Needed, 10,000 a year: the closed end of a rocking air cylinder, tight at 9 bar. Lengths run outward from the barrel's end face. The barrel has a 32 mm bore and 36 mm outside; M6 tie rods on a 33 mm square pull this part onto it through 9.5 mm round nuts. The piston's buffer must land 6 mm inside the barrel's end, and its 16 mm spear then reaches 18 mm outward, having passed a floating cushion seal. The user screws a 1/8 air fitting into the upper side, and an M5 needle beside it throttles the cushion air. A flat plate below comes within 23 mm of the cylinder's axis at the outer end. Expect coolant and chips.

I die cast it in A380 and turn only the barrel side. At 45.4 mm square it reaches 22.7 mm below the axis, and 0.5° of draft brings the outer end to 22.5 mm, just inside the plate limit.

A 6 mm spigot, 31.9 mm across with an O-ring groove, centres the barrel, and its end face catches the buffer. Behind it a 17 mm chamber is bored to 20 mm, 2 mm beyond the spear, and runs on as cast to 23.5 mm.

Port and needle both open into that chamber. A 2 mm drilling from the spigot's face leads trapped air past the needle. A 23.5 mm deep pocket round the central boss keeps the walls even, but a 26 mm wide block stays solid under port and needle so that neither breaks into it. The tie-rod nuts sit on 6 mm floors.

CAD program (build123d, mm):

```python
"""Rear cap. z runs outward from the barrel's end face, and x is up, toward the port's side."""

import math
from build123d import *

EDGE = 0.3  # lead-in of the cushion chamber
BORE = 32
CAP_W = 45.4
CAP_L = 27.5
CAP_R = 2
CAP_EDGE = 0.3  # breaks the rims that facing leaves sharp
CAP_DRAFT = 0.5
CORE_DRAFT = 2
POCKET_W = 42.4
POCKET_DEEP = 23.5
POCKET_OVER_PORT = 13
POCKET_R = 1.2
PORT_BLOCK_W = 26  # spans port and needle; the tie-rod nuts' pockets leave 2.6 of metal beside the port and 1.5 beside the needle
CORNER_BOSS_D = 13.6
REAR_BOSS_D = 25
DISH_D, DISH_DEPTH = 18, 1.5
TIE_PITCH = 33
TIE_HOLE, TIE_HOLE_EDGE = 6.3, 0.5
TIE_POCKET_D = 10
TIE_FLOOR = 6
TIES = [(a * TIE_PITCH / 2, b * TIE_PITCH / 2) for a, b in ((-1, -1), (1, -1), (1, 1), (-1, 1))]
GLAND_DEPTH, GLAND_W = 1.2, 2  # squeezes the O-ring's 1.5 mm cord by a fifth
SPIGOT_D, SPIGOT_L = BORE - 0.1, 6
SPIGOT_GLAND = -4
CHAMBER_D, CHAMBER_END = 17, 10
REAR_CHAMBER_END = 20  # bored for the long spear
REAR_CORE_D, REAR_CORE_END = 14.4, 23.5  # and runs on as cast
CUSHION_GROOVE_D, CUSHION_GROOVE_W, CUSHION_GROOVE = 21, 3.5, -4.5
PORT_AT = 7.5
PORT_SIDE = -4
PORT_D = 9.73
PORT_DRILL = 8.8
PORT_THREAD_END, PORT_DRILL_END = 15, 12.2  # heights over the cylinder's axis, as are the needle's
PASSAGE_D, PASSAGE_END = 4, 3.5
NEEDLE_SIDE = 7
NEEDLE_BORE, NEEDLE_BORE_END = 6, 16.4  # the shut needle's head stays in the reamed length
NEEDLE_THREAD, NEEDLE_PITCH = 5, 0.5
NEEDLE_THREAD_END, NEEDLE_DRILL_END = 10, 8.8
BLEED_D, BLEED_HIGH = 2, 10.4
HOLE_LEAD = 0.4  # at the mouths of ports and needle bores


def sin(angle):
    return math.sin(math.radians(angle))


def cos(angle):
    return math.cos(math.radians(angle))


def tan(angle):
    return math.tan(math.radians(angle))


def polar(start, length, angle):
    return start[0] + length * cos(angle), start[1] + length * sin(angle)


def heading(a, b):
    return math.degrees(math.atan2(b[1] - a[1], b[0] - a[0]))


def outline(corners, plane=Plane.XZ):
    """A sketch through corners (u, v), or (u, v, radius) where they are rounded."""
    runs = []
    for before, corner, after in zip(corners[-1:] + corners[:-1], corners, corners[1:] + corners[:1]):
        radius = corner[2] if len(corner) > 2 else 0
        way = heading(before, corner)
        turn = (heading(corner, after) - way + 180) % 360 - 180
        reach = radius * tan(abs(turn) / 2)
        runs.append((polar(corner, -reach, way), polar(corner, reach, way + turn), -math.copysign(radius, turn)))
    with BuildSketch(plane) as sketch:
        with BuildLine():
            for (start, end, radius), following in zip(runs, runs[1:] + runs[:1]):
                if radius:
                    RadiusArc(start, end, radius)
                if math.dist(end, following[0]) > 1e-6:
                    Line(end, following[0])
        make_face()
    return sketch.sketch


def drilled(steps, point=118, lead=0):
    """The half section of a hole from z = 0 down, through (diameter, depth) steps; the last ends in the drill's point."""
    corners, top = [(0, 0)], 0
    for diameter, depth in steps:
        corners += [(diameter / 2, -top), (diameter / 2, -depth)]
        top = depth
    if lead:
        corners[1:2] = [(steps[0][0] / 2 + lead, 0), (steps[0][0] / 2, -lead)]
    return corners + [(0, -top - steps[-1][0] / 2 / tan(point / 2))]


def turned(section):
    with BuildPart() as piece:
        revolve(outline(section), Axis.Z)
    return piece.part


def cap_block():
    with BuildPart() as block:
        with BuildSketch():
            RectangleRounded(CAP_W, CAP_W, CAP_R)
        extrude(amount=CAP_L, taper=CAP_DRAFT)
    return block.part


def rear_cap_shell():
    """The die casting's outside: one pocket round a dished boss, with a solid block round port and needle."""
    with BuildSketch(Plane.XY.offset(CAP_L)) as pocket:
        Rectangle(POCKET_W, POCKET_W)
        with Locations(*TIES):
            Circle(CORNER_BOSS_D / 2, mode=Mode.SUBTRACT)
        for angle in (45, -45):
            with Locations(Rot(0, 0, angle)), GridLocations(POCKET_W * math.sqrt(2), 0, 2, 1):
                Circle(CORNER_BOSS_D / 4, mode=Mode.SUBTRACT)
        fillet(pocket.vertices(), POCKET_R)
    floor = CAP_L - POCKET_DEEP
    with BuildPart() as shell:
        add(cap_block())
        extrude(pocket.sketch, -POCKET_DEEP, taper=CORE_DRAFT, mode=Mode.SUBTRACT)
        with Locations((0, 0, floor)):
            Cone(REAR_BOSS_D / 2 + POCKET_DEEP * tan(CORE_DRAFT), REAR_BOSS_D / 2, POCKET_DEEP, align=(Align.CENTER, Align.CENTER, Align.MIN))
        with BuildSketch(Plane.XY.offset(floor)):
            Rectangle(POCKET_W / 2 + 0.5, PORT_BLOCK_W, align=(Align.MIN, Align.CENTER))
        extrude(amount=POCKET_DEEP - POCKET_OVER_PORT, taper=CORE_DRAFT)
        dish = [(0, CAP_L), (DISH_D / 2, CAP_L), (DISH_D / 2 - DISH_DEPTH / 2, CAP_L - DISH_DEPTH, 1.5), (0, CAP_L - DISH_DEPTH)]
        revolve(outline(dish), Axis.Z, mode=Mode.SUBTRACT)
    return shell.part


SPIGOT_GLAND_D = BORE - 2 * GLAND_DEPTH
SPIGOT_LEAD = [(SPIGOT_D / 2 - 0.5, -SPIGOT_L), (SPIGOT_D / 2, 0.5 - SPIGOT_L)]
SPIGOT = [(0, 0), (0, -SPIGOT_L), *SPIGOT_LEAD, (SPIGOT_D / 2, SPIGOT_GLAND), (SPIGOT_GLAND_D / 2, SPIGOT_GLAND),
          (SPIGOT_GLAND_D / 2, SPIGOT_GLAND + GLAND_W), (SPIGOT_D / 2, SPIGOT_GLAND + GLAND_W), (SPIGOT_D / 2, 0)]
CHAMBER_LEAD = [(CHAMBER_D / 2 + EDGE, -SPIGOT_L), (CHAMBER_D / 2, EDGE - SPIGOT_L)]
CHAMBER = [(0, -SPIGOT_L), *CHAMBER_LEAD, (CHAMBER_D / 2, CUSHION_GROOVE), (CUSHION_GROOVE_D / 2, CUSHION_GROOVE),
           (CUSHION_GROOVE_D / 2, CUSHION_GROOVE + CUSHION_GROOVE_W), (CHAMBER_D / 2, CUSHION_GROOVE + CUSHION_GROOVE_W), (CHAMBER_D / 2, CHAMBER_END), (0, CHAMBER_END)]
REAR_CORE = [(REAR_CORE_D / 2 + (REAR_CORE_END - REAR_CHAMBER_END) * tan(CORE_DRAFT), REAR_CHAMBER_END), (REAR_CORE_D / 2, REAR_CORE_END, 1.5), (0, REAR_CORE_END)]


def machined_cap(shell):
    """Adds spigot, cushion chamber, tie-rod holes, port, and the bleed past the cushion needle."""
    top = CAP_W / 2
    port = [(PORT_D, top - PORT_THREAD_END), (PORT_DRILL, top - PORT_DRILL_END)]
    needle = [(NEEDLE_BORE, top - NEEDLE_BORE_END), (NEEDLE_THREAD, top - NEEDLE_THREAD_END), (NEEDLE_THREAD - NEEDLE_PITCH, top - NEEDLE_DRILL_END)]
    with BuildPart() as cap:
        add(shell)
        chamfer(cap.edges().group_by(Axis.Z)[0], CAP_EDGE)
        revolve(outline(SPIGOT), Axis.Z)
        revolve(outline(CHAMBER), Axis.Z, mode=Mode.SUBTRACT)
        with Locations(Plane.XY.offset(CAP_L)), Locations(*TIES):
            CounterBoreHole(TIE_HOLE / 2, TIE_POCKET_D / 2, CAP_L - TIE_FLOOR)
        with Locations(Rot(180, 0, 0)), Locations(*TIES):
            CounterSinkHole(TIE_HOLE / 2, TIE_HOLE / 2 + TIE_HOLE_EDGE, TIE_FLOOR, 90)
        for side, steps, passage in ((PORT_SIDE, port, PASSAGE_D), (NEEDLE_SIDE, needle, BLEED_D)):
            with Locations(Location((top, side, PORT_AT), (0, 90, 0))):
                add(turned(drilled(steps, lead=HOLE_LEAD)), mode=Mode.SUBTRACT)
                add(turned(drilled([(passage, top - PASSAGE_END)])), mode=Mode.SUBTRACT)
        with Locations(Location((BLEED_HIGH, NEEDLE_SIDE, -SPIGOT_L), (180, 0, 0))):
            add(turned(drilled([(BLEED_D, SPIGOT_L + PORT_AT)])), mode=Mode.SUBTRACT)
    return cap.part


with BuildPart() as cap:
    add(machined_cap(rear_cap_shell()))
    revolve(outline([(0, CHAMBER_END), (CHAMBER_D / 2, CHAMBER_END), (CHAMBER_D / 2, REAR_CHAMBER_END), *REAR_CORE]), Axis.Z, mode=Mode.SUBTRACT)

result = cap.part
```
